Each forked joint of a robot arm needs a hollow stub on which the fork's second bearing can turn and float. The stub is fixed in a 28 mm bore through a 5 mm aluminium plate. Measured outward from the plate's outer face, the 25 × 37 × 7 mm ball bearing starts at 1 mm; its outer ring is held in the fork and might creep toward the plate.

Cables pass through the middle, in a snap-in liner made for a 19 mm hole 16 mm long. The radial load can reach 1.2 kN, if the waist drive's 82 N m peak is taken over the 70 mm between this bearing and the reducer's. There are two in each arm, so 800 a year, in dry indoor air.

The bearing's inner ring has to slide along the stub, so I turn it from C45 and blacken it; aluminium would wear sooner under a sliding steel ring. The seat is 24.99 mm in diameter.

A 28.04 mm shank is pressed into the plate from inside, and a 32 mm flange, 2 mm thick, sets its depth. Outside the plate a 27.4 mm shoulder stands 0.5 mm proud, which leaves 0.5 mm to the inner ring. If the bearing creeps, that ring meets the shoulder while the outer ring is still 0.5 mm off the plate.

The 19 mm bore and 16 mm length suit the cable liner and leave a 3 mm wall under the bearing. With 1.2 kN acting 4.5 mm from the plate, bending is about 5 N/mm², so the cable way and the bearing set the sizes, not strength.

The model, in CadQuery:

```python
"""Journal."""

import cadquery as cq

LEAD_IN = 0.5
TIGHT = 0.04  # a pressed shank is this much over its bore
BEARING_FIT = 0.01  # one ring of a ball bearing sits this tight, and the other slides with this much play

B6805_BORE = 25  # thin ball bearing of ISO 15, sealed on both sides
SIDE_PLATE = 5
JOURNAL_FIT, JOURNAL_BORE, JOURNAL_FLANGE = 28, 19, 32
JOURNAL_SHOULDER = 0.5
JOURNAL_PROFILE = [
    (JOURNAL_BORE / 2, -SIDE_PLATE - 2), (JOURNAL_FLANGE / 2, -SIDE_PLATE - 2), (JOURNAL_FLANGE / 2, -SIDE_PLATE), ((JOURNAL_FIT + TIGHT) / 2, -SIDE_PLATE),
    ((JOURNAL_FIT + TIGHT) / 2, -LEAD_IN), (JOURNAL_FIT / 2 - 0.3, 0), (JOURNAL_FIT / 2 - 0.3, JOURNAL_SHOULDER),
    ((B6805_BORE - BEARING_FIT) / 2, JOURNAL_SHOULDER), ((B6805_BORE - BEARING_FIT) / 2, 8.5), (B6805_BORE / 2 - 0.5, 9),
    (JOURNAL_BORE / 2 + 1, 9), (JOURNAL_BORE / 2, 8)]


def make_journal():
    return cq.Workplane("XZ").polyline(JOURNAL_PROFILE).close().revolve(360, (0, 0, 0), (0, 1, 0))


result = make_journal()
```
